Two side brushes on each robot vacuum sweep dirt inward, 200,000 a year in all; this part joins the bristles of one brush to its drive. Measure from the robot's flat underside, positive towards the floor. The drive shaft ends in a 5 mm square from −8.5 to −4.5 mm, with an M3 thread in its end for a pan-head screw, 5.6 mm across the head and 2.4 mm high. Four bristle bundles with 2.8 mm roots stand level at −3 mm, 90° apart, and a tufting machine staples them in. The part turns at 150 rpm in a dish that is 30 mm across at its floor, at −8.5 mm, and widens outward. A snagged brush loads it with 0.08 N·m. Owners replace worn brushes with a screwdriver.

The hub must hold staples under jerks and turn a small square without rounding out. PA6 is tough enough for both, and it is injection moulded.

The square socket is 5.15 mm wide and 3.5 mm deep. At 0.08 N·m, opposite half-faces carry about 24 N each over 2.5 × 3.5 mm, under 3 MPa on average. The screw clamps a 1.8 mm web onto the end of the square, and its head lies 0.8 mm below the hub's top, away from the floor.

Four slides core the bundle holes, 2.8 mm across and 6.5 mm deep. They end about 1 mm short of the screw's recess. Between them the hub is pocketed from the shaft's side, which evens out the section.

The outside is 28 mm across, 1 mm clear of the dish all round, and domed to 0.5 mm past the underside.

The model, in CadQuery:

```python
"""Brush hub. Z points towards the floor, and the robot's flat underside lies at z = 94."""

import math
import cadquery as cq

HUB_D = 28
HUB_Z = (86, 94.5)
HUB_SEAT = 91.3
BUNDLE_D = 2.8
BUNDLE_ROOT = (12.3, 91)
BUNDLE_DEPTH = 6.5
SQUARE = 5
SQUARE_TOP = 89.5


def tan(degrees):
    return math.tan(math.radians(degrees))


def polar(radius, degrees):
    return radius * math.cos(math.radians(degrees)), radius * math.sin(math.radians(degrees))


r, (low, top) = HUB_D / 2, HUB_Z

# Turned body with the tapered seat in its top
hub = (
    cq.Workplane("XZ")
    .moveTo(0, low)
    .lineTo(r, low)
    .threePointArc((r - 1.4, low + 5), (r - 4.7, top))
    .lineTo(9.4 / 2, top)
    .lineTo(9.4 / 2 - (top - HUB_SEAT) * tan(3), HUB_SEAT)
    .lineTo(0, HUB_SEAT)
    .close()
    .revolve(360, (0, 0), (0, 1))
)

# Screw hole and the square socket, which widens towards its mouth
socket_depth = SQUARE_TOP - low
socket_mouth = SQUARE + 0.15 + 2 * socket_depth * tan(0.6)
base = cq.Workplane("XY", origin=(0, 0, low))
hub = hub.cut(base.circle(3.3 / 2).extrude(top - low))
hub = hub.cut(base.rect(socket_mouth, socket_mouth).extrude(socket_depth, taper=0.6))

# Four shallow pockets in the top
pockets = (
    cq.Workplane("XY", origin=(0, 0, top))
    .polarArray((5.9 + 9.6) / 2, 0, 360, 4)
    .rect(9.6 - 5.9, 4.8)
    .extrude(-1.2, taper=2)
)
hub = hub.cut(pockets)

# Sector pocket from below: a ring with drafted walls, limited by a drafted wedge
depth = 4.6
inset = depth * tan(3)
ring = (
    cq.Workplane("XZ")
    .polyline([(6, low), (r - 2.6, low), (r - 2.6 - inset, low + depth), (6 + inset, low + depth)])
    .close()
    .revolve(360, (0, 0), (0, 1))
)
wedge = base.polyline([(0, 0), polar(HUB_D, 17), polar(HUB_D, 73)]).close().extrude(depth, taper=3)
sector = ring.intersect(wedge)

# Blind hole for a bristle bundle
bundle_hole = (
    cq.Workplane("YZ", origin=(BUNDLE_ROOT[0] - BUNDLE_DEPTH, 0, BUNDLE_ROOT[1]))
    .circle(BUNDLE_D / 2)
    .extrude(HUB_D)
)

for k in range(4):
    hub = hub.cut(sector.rotate((0, 0, 0), (0, 0, 1), 90 * k))
    hub = hub.cut(bundle_hole.rotate((0, 0, 0), (0, 0, 1), 90 * k))

result = hub
```
